The hall crane lifts our grinder, up to 800 kg, by two arms on top of its column. Design the arm; left and right are the same.

Datums are the column's front and the top of its cap, which is 300 mm wide and 175 mm deep.
- Each arm takes a 2 t shackle in a 20 mm hole, 110 mm in front of the column and 150 mm above the cap. That is plumb over the centre of mass.
- Between the arms stands the feed motor on a plate 90 mm wide. The roof's opening above is 200 mm wide, so each arm has from 45 to 100 mm beside the middle.
- The roof's underside is 188 mm up.
- The raised wheel head comes to 68 mm above the cap, from 75 mm in front of the column forward.

Each arm carries half the machine, 3924 N, pulled straight up. The arms stay on for the machine's life. 360 a year.

The eye has to hang in front of the column, above the head's stroke, so the arm is a gooseneck: a post on the cap that bends forward to the eye. It is cut by laser from 15 mm S235 plate, welded to the cap all round and stress-relieved with the column.

The foot's middle is 154.5 mm behind the eye, so I make it 85 mm long: 3924 × 154.5 / (15 × 85² / 6) + 3924 / (15 × 85) = 37 MPa. The bend above, 77 mm deep and 138 mm behind the eye, comes to about 40 MPa in the same way. That is low for S235, but cap and welds still need a proof lift.

The forward part is 64 mm deep. Its lower edge is 118 mm up, 50 mm above the raised head, and its top ends 6 mm under the roof. Corners are rounded to 32 mm, which eases the stress in the inner bend.

Round the 20 mm hole 22 mm of metal is left on each side: 3924 / (2 × 22 × 15) = 6 MPa.

CAD program (CadQuery, mm):

```python
"""Lifting arm. From the column's upper front edge. It reaches forward beside the servo, above the head's stroke."""

import cadquery as cq

TABLE_Y = 245
WHEEL_D = 150
WHEEL_RIM = 10
WHEEL_Y = TABLE_Y + (WHEEL_D - WHEEL_RIM) / 2  # the middle of the rim crosses the table's axis
HEAD_BACK = 135
SLIDE_Y = WHEEL_Y + HEAD_BACK
BLOCK_H = 40
RAIL_Y = SLIDE_Y + BLOCK_H
BAR_T = 35
COLUMN_Y = RAIL_Y + BAR_T
COLUMN_TOP = 1700
LIFT_T = 15
LIFT_ROOT = (2, 87)
LIFT_KNEE = 42
LIFT_EYE, LIFT_HOLE, LIFT_R = (415, 1850), 20, 32  # for shackles of 2 t, plumb over the centre of mass

(front, back), y, z = LIFT_ROOT, LIFT_EYE[0] - COLUMN_Y, LIFT_EYE[1] - COLUMN_TOP
low, high = z - LIFT_R, z + LIFT_R

eye = cq.Workplane("YZ").moveTo(y, z).circle(LIFT_R).extrude(LIFT_T / 2, both=True)
hole = cq.Workplane("YZ").moveTo(y, z).circle(LIFT_HOLE / 2).extrude(LIFT_T, both=True)

arm = (
    cq.Workplane("YZ")
    .polyline([
        (front, 0),
        (back, 0),
        (back, high + front - back),
        (front, high),
        (y, high),
        (y, low),
        (front - LIFT_KNEE, low),
        (front, low - LIFT_KNEE),
    ])
    .close()
    .extrude(LIFT_T / 2, both=True)
    .edges("|X")
    .filter(lambda edge: edge.Center().z > 1 and edge.Center().y > y + 1)
    .fillet(LIFT_R)
    .union(eye)
    .cut(hole)
)

result = arm
```
